The body of a 370 W fan-cooled motor holds the stator, joins two end shields and carries the terminals. Distances are behind the motor's mounting face. The stator core, 104.1 mm across, lies from 54 to 126 mm. Shields with 103.97 mm spigots, 4 mm long, enter at 30 and 145 mm; each has three M5 screws on a 122 mm circle at 30, 150 and 270 degrees. A terminal box sits on top, centred at 71 mm with its seat 65 mm above the axis, on four M4 screws 50 mm square; the winding's leads rise into it at 48 mm. Inside it the terminal board is held by two M4 screws, 5 mm off the middle towards the rating plate, at 66.5 and 81.5 mm; an M4 earth screw sits 19 mm off the other way, at 55 mm. Detachable feet may be screwed on 65 mm either side of the axis, 38 mm above and below it, at 68 and 105.5 mm. The rating plate sits at the height of the axis, 65 mm to the right of it as seen from the fan, on two 2.3 mm drive screws at 54.5 and 125.5 mm. A fan blows air forward along the outside, from a cowl 135 mm across and 1 mm thick that ends at 145 mm. The stator must not turn when the frame is hot. 1,000 frames are needed a year, to IP54.

Heat has to leave through this wall, so it is aluminium A356, gravity die cast. The tube is 112 mm outside and 104 mm inside: 4 mm of wall with the stator shrunk in at 0.1 mm interference. A hole through the top of the wall takes a 4 mm pin, which keys the core when the hot frame loosens its grip.

Fins run lengthwise, along the fan's air, at 9 mm pitch and 2.5 mm thick at the tip. They stand in four parallel groups, not radially, so that four die slides can draw straight off them with 2 degrees of draft.

The die also forms the screw lugs, eight foot bosses, two bosses for the rating plate and the terminal block. The block's seat is milled flat for the gasket. Inside it are posts for the terminal board, a bare boss for the earth screw and an opening of about 25 x 8 mm for the leads. Bore and end faces are turned.

CAD program (CadQuery, mm):

```python
"""Motor frame. z is the distance behind the mounting face, y is up, x points to the rating plate."""

from math import cos, hypot, radians, sin, sqrt, tan
import cadquery as cq

EDGE = 0.5                                  # broken edges
PITCH = {4: 0.7, 5: 0.8, 6: 1, 8: 1.25}     # ISO 261 coarse
FLANGE_D = 160
DIE_DRAFT, SKIN = 2, 1.5                    # gravity die castings
FRAME_D, FRAME_Z, FIN_Z, FIN_T, FIN_PITCH, FIN_TIP, FIN_D = 112, (30, 145), (37, 143), 2.5, 9, 65, 134
FIN_H, LEVEL_FINS, UPRIGHT_FINS = 20, 9, 8
PAD_Z, PAD_Y, PAD_SIZE, PAD_H, PAD_SPOT, PAD_TAP, PAD_DRILL = (68, 105.5), 38, (13, 21), 33, 11, 8, 10
LUG_CIRCLE, LUG_ANGLES, LUG_W, LUG_L, LUG_ROOT, LUG_TAP, LUG_DRILL = 122, (30, 150, 270), 12.5, 11.5, 14, 13, 14.5
TIE_D = 5
COWL_D = 135
COWL_T = 1
LUG_D = COWL_D - 2 * COWL_T - 0.4           # flush with the rear shield, over which the cowl slides
PLATE_Z = 90
RIVET_L = 5
RIVET_PILOT = 2
RIVET_PITCH = 71
M4 = 4
M4_TAP = 9
M4_DRILL = 10.5
STATOR_D = 104
CORE_Z = 54
PIN_D = 4
PIN_L = 6
PIN_Z = 94
FRAME_BORE = [(STATOR_D / 2 + EDGE, FRAME_Z[1]), (STATOR_D / 2, FRAME_Z[1] - 1), (STATOR_D / 2, FRAME_Z[0])]
LEADS_Z, LEADS_SLOT = CORE_Z - 6, (26, 9)   # where the winding's leads rise
BOX_Z = 71
BOX_Y = 65
BOX_WALL = 4
RIM_R = 6
SEAT_W = 64
SEAT_H = 22
BOX_SCREWS = 50
POCKET_W = SEAT_W - 2 * BOX_WALL
POCKET_CORNER = 13
SEAT_STOCK, SEAT_TAP, SEAT_DRILL, POST_D = 1, 11.5, 13.5, 10
BOARD_AT = (5, -3)
EARTH_AT = (-19, 16)
STUD_PITCH = 15
BOX_SEAT = cq.Plane(origin=(0, BOX_Y, BOX_Z), xDir=(1, 0, 0), normal=(0, 1, 0))
ON_STATOR = cq.Location((0, FRAME_D / 2, PIN_Z), (-90, 0, 0))
ON_LUGS = [
    cq.Location((0, 0, 0), (0, 0, a)) * cq.Location((LUG_CIRCLE / 2, 0, z), (0, turn, 0))
    for z, turn in zip(FRAME_Z, (180, 0))
    for a in LUG_ANGLES
]
ON_PADS = [
    cq.Location((side * FIN_TIP, y, z), (0, side * 90, 0))
    for side in (1, -1)
    for y in (PAD_Y, -PAD_Y)
    for z in PAD_Z
]
ON_PLATE = [cq.Location((FIN_TIP, 0, PLATE_Z + way * RIVET_PITCH / 2), (0, 90, 0)) for way in (1, -1)]
BOARD_SCREWS = [(BOARD_AT[0], BOARD_AT[1] + way * STUD_PITCH / 2) for way in (1, -1)]


def square(pitch):
    return [(x * pitch / 2, y * pitch / 2) for x in (-1, 1) for y in (-1, 1)]


def on_seat(points):
    """Places on the terminal box's seat."""
    return [BOX_SEAT.location * cq.Location((x, y, 0)) for x, y in points]


def placed(body, places):
    """Copies of a body, one at each place."""
    return cq.Workplane().newObject([body.val().moved(at) for at in places])


def flare(depth):
    """What the die's draft adds to each side over a depth."""
    return depth * tan(radians(DIE_DRAFT))


def revolved(*section):
    """A solid of revolution from its (radius, z) corners."""
    return cq.Workplane("XZ").polyline(section).close().revolve(360, (0, 0), (0, 1))


def drilled(d, depth):
    """A blind hole with the drill's point, from z = 0 down."""
    return revolved((0, 0), (0, -depth - d / 2 * tan(radians(20))), (d / 2, -depth), (d / 2, 0))


def tapped(d, tap, drill):
    """A blind tapped hole, from z = 0 down."""
    return cq.Workplane().circle(d / 2).extrude(-tap).union(drilled(d - PITCH[d], drill))


def fin(reach):
    """A cooling fin along z whose round tip lies at x = reach."""
    return (
        cq.Workplane("YZ", origin=(reach - FIN_H, 0, 0))
        .rect(FIN_T + 2 * flare(FIN_H), FIN_Z[1] - FIN_Z[0])
        .extrude(FIN_H, taper=DIE_DRAFT)
        .faces(">X")
        .edges("<Y or >Y")
        .fillet(1)
    )


def lug_places():
    """Each lug's root, with z along the way in which its die slide leaves."""
    ways = [cq.Vector(1, 0, 0), cq.Vector(-1, 0, 0), cq.Vector(0, -1, 0)]
    screws = [
        cq.Vector(LUG_CIRCLE / 2 * cos(radians(a)), LUG_CIRCLE / 2 * sin(radians(a)), 0)
        for a in LUG_ANGLES
    ]
    return [
        cq.Plane(origin=at - way * LUG_ROOT, xDir=(0, 0, 1), normal=way)
        for at, way in zip(screws, ways)
    ]


def frame_casting():
    """The finned frame's outside with its stock, formed by four slides. The bore is still solid here and is cut later."""
    start, end = FRAME_Z[0] - SKIN, FRAME_Z[1] + SKIN
    reach = lambda offset: min(FIN_TIP, sqrt(FIN_D ** 2 / 4 - offset ** 2))

    frame = cq.Workplane()
    for root in lug_places():
        frame = frame.union(
            cq.Workplane(root)
            .pushPoints([(FRAME_Z[0], 0), (FRAME_Z[1], 0)])
            .rect(2 * LUG_L, LUG_W)
            .extrude(2 * LUG_ROOT, taper=DIE_DRAFT)
        )
    frame = frame.intersect(cq.Workplane(origin=(0, 0, start)).circle(LUG_D / 2).extrude(end - start))

    for count, angles, lower in ((LEVEL_FINS, (0, 180), 0), (UPRIGHT_FINS, (90, 270), SKIN)):
        for offset in ((k - (count - 1) / 2) * FIN_PITCH for k in range(count)):
            places = [
                cq.Location((0, 0, 0), (0, 0, a)) * cq.Location((0, offset, sum(FIN_Z) / 2))
                for a in angles
            ]
            frame = frame.union(placed(fin(reach(offset) - lower), places))

    seat_depth = SEAT_H + SEAT_STOCK
    seat_width = SEAT_W + 2 * flare(seat_depth)
    seat = (
        cq.Workplane(BOX_SEAT)
        .workplane(offset=-SEAT_H)
        .sketch()
        .rect(seat_width, seat_width)
        .vertices()
        .fillet(RIM_R + flare(seat_depth))
        .finalize()
        .extrude(seat_depth, taper=DIE_DRAFT)
    )
    pocket = (
        cq.Workplane(BOX_SEAT)
        .workplane(offset=SEAT_STOCK)
        .polyline(octagon(POCKET_W, POCKET_CORNER))
        .close()
        .extrude(2 - SEAT_H - SEAT_STOCK, taper=DIE_DRAFT)
    )
    # posts for the terminal board, and a boss in the corner for the earth screw
    post_root = POST_D + 2 * flare(SEAT_H)
    posts = (
        cq.Workplane(BOX_SEAT)
        .workplane(offset=SEAT_STOCK - SEAT_H)
        .pushPoints(BOARD_SCREWS)
        .circle(post_root / 2)
        .pushPoints([(EARTH_AT[0] - 2, EARTH_AT[1] + 2)])
        .slot2D(2 * hypot(2, 2) + post_root, post_root, 135)
        .extrude(SEAT_H, taper=DIE_DRAFT)
    )
    frame = frame.union(seat).cut(pocket).union(posts)
    frame = frame.union(cq.Workplane(origin=(0, 0, start)).circle(FRAME_D / 2).extrude(end - start))

    # bosses for detachable feet
    pad = (
        cq.Workplane(origin=(0, 0, -PAD_H))
        .rect(PAD_SIZE[0] + 2 * flare(PAD_H), PAD_SIZE[1] + 2 * flare(PAD_H))
        .extrude(PAD_H, taper=DIE_DRAFT)
    )
    spot = revolved((0, -0.8), (PAD_SPOT / 2 - 0.7, -0.8), (PAD_SPOT / 2, 0), (0, 0))
    frame = frame.union(placed(pad, ON_PADS)).cut(placed(spot, ON_PADS))
    frame = frame.union(placed(revolved((0, -12), (3, -12), (2.5, 0), (0, 0)), ON_PLATE))

    # way for the winding's leads
    leads = (
        cq.Workplane(BOX_SEAT)
        .pushPoints([(0, BOX_Z - LEADS_Z)])
        .slot2D(*LEADS_SLOT)
        .extrude(BOX_WALL - SEAT_H, taper=DIE_DRAFT)
    )
    return frame.cut(leads)


def octagon(width, corner):
    """A square's outline with its corners cut off."""
    far, near = width / 2, width / 2 - corner
    return [(far, near), (near, far), (-near, far), (-far, near), (-far, -near), (-near, -far), (near, -far), (far, -near)]


frame = (
    frame_casting()
    .intersect(revolved((FLANGE_D, FRAME_Z[0]), (FLANGE_D, FRAME_Z[1]), *FRAME_BORE))
    .cut(cq.Workplane(BOX_SEAT).rect(2 * SEAT_W, 2 * SEAT_W).extrude(2 * SEAT_STOCK))
    .cut(placed(tapped(TIE_D, LUG_TAP, LUG_DRILL), ON_LUGS))
    .cut(placed(tapped(TIE_D, PAD_TAP, PAD_DRILL), ON_PADS))
    .cut(placed(cq.Workplane().circle(PIN_D / 2).extrude(-PIN_L), [ON_STATOR]))
    .cut(placed(drilled(RIVET_PILOT, RIVET_L + 1), ON_PLATE))
    .cut(placed(tapped(M4, SEAT_TAP, SEAT_DRILL), on_seat(square(BOX_SCREWS) + [EARTH_AT])))
    .cut(placed(tapped(M4, M4_TAP, M4_DRILL), on_seat(BOARD_SCREWS)))
)

result = frame
```
